At a robot's shoulder the cables run through a cast cover that is closed by a flat steel plate. The joint between them needs a seal.

Datum: the shoulder axis, in the plane of the joint.

- Both flanges have the same outline: tangents round a circle of radius 57 at (0, 0) and one of radius 42 at (52, −176).
- The cover's opening is drawn the same way, with radii 35 and 19.5.
- The plate has openings of Ø66 and Ø46 at those centres.
- M5 screws pass at (19, −177), (61, −208), (80, −159), (−39, −29), (−14, 47), (49, −3), (−14, −100) and (66, −76).
- The closed joint is 0.8 mm thick.
- IP54; some grease about; opened to change cables.
- 150 a year.

I chose 1 mm sheet of cork bonded with NBR, which bears grease and at 0.8 mm is squeezed by a fifth. Solid NBR bears grease too, but it keeps its volume: to thin so far, the band would have to grow over 5 mm wider, and eight M5 screws at some 5 kN each press it with only 3 MPa, so the joint would stay nearly 1 mm thick. The cork gives within itself and hardly spreads; the sheet is ordered in a grade that gives a fifth at 3 MPa. It keeps its set, so a new gasket goes in each time the cover has been off to change cables.

The outline lies 0.5 mm inside the flanges, so that nothing stands out if the gasket is laid a little off. The window follows the cover's opening, which gives a band about 22 mm wide on the faced casting. At the small end the band reaches 3.5 mm past the edge of the plate's Ø46 hole. That strip seals nothing, but the plate's face outside it still does.

Eight 5.5 mm holes take the screws, each with at least 2.2 mm of sheet round it. With them the gasket hangs in place on the screws while the cover is offered up, which helps on an upright face.

The model, in CadQuery:

```python
"""Cable cover gasket."""

import math
import cadquery as cq

DUCT_AT = (52, -176)
DUCT_R = 42
GASKET_T = 1  # cork bonded with NBR, free; 0.8 in the closed joint
CLEAR = {3: 3.4, 4: 4.5, 5: 5.5, 6: 6.6, 8: 9, 10: 11, 12: 13.5}


def polar(r, angle, centre=(0, 0)):
    return (centre[0] + r * math.cos(math.radians(angle)), centre[1] + r * math.sin(math.radians(angle)))


def wrap(circles, inset=0):
    """The outline of tangents and arcs that runs anticlockwise round circles (u, v, r); a negative r is a hollow curve."""
    rounds = [((u, v), r - inset) for u, v, r in circles]
    normals = []
    for (a, ra), (b, rb) in zip(rounds, rounds[1:] + rounds[:1]):
        normals.append(math.atan2(b[1] - a[1], b[0] - a[0]) - math.acos((ra - rb) / math.dist(a, b)))
    wire = cq.Workplane("XY")
    for k, (centre, r) in enumerate(rounds):
        start, end = normals[k - 1], normals[k]
        sweep = (end - start) % math.tau if r > 0 else -((start - end) % math.tau)
        first, middle, last = [
            (centre[0] + r * math.cos(t), centre[1] + r * math.sin(t)) for t in (start, start + sweep / 2, end)
        ]
        wire = wire.lineTo(*first) if k else wire.moveTo(*first)
        wire = wire.threePointArc(middle, last)
    return wire.close()


DUCT_WAY = math.degrees(math.atan2(DUCT_AT[1], DUCT_AT[0]))
DUCT_SCREWS = [polar(DUCT_R - 9, DUCT_WAY + a, DUCT_AT) for a in (-105, 0, 105)]
DUCT = [(0, 0, 57), (*DUCT_AT, DUCT_R)]
DUCT_BODY = [(0, 0, 40), (*DUCT_AT, 24.5)]
DUCT_RIM_SCREWS = [*(polar(49, DUCT_WAY + a) for a in (-70, 180, 70)), *(polar(42, DUCT_WAY + a, (DUCT_AT[0] / 2, DUCT_AT[1] / 2)) for a in (-90, 90))]  # into the closing plate
d = 5
screws = DUCT_SCREWS + DUCT_RIM_SCREWS

outline = wrap(DUCT, 0.5).extrude(GASKET_T)
window = wrap(DUCT_BODY, 5).extrude(GASKET_T)
holes = cq.Workplane("XY").pushPoints(screws).circle(CLEAR[d] / 2).extrude(GASKET_T)

result = outline.cut(window).cut(holes)
```
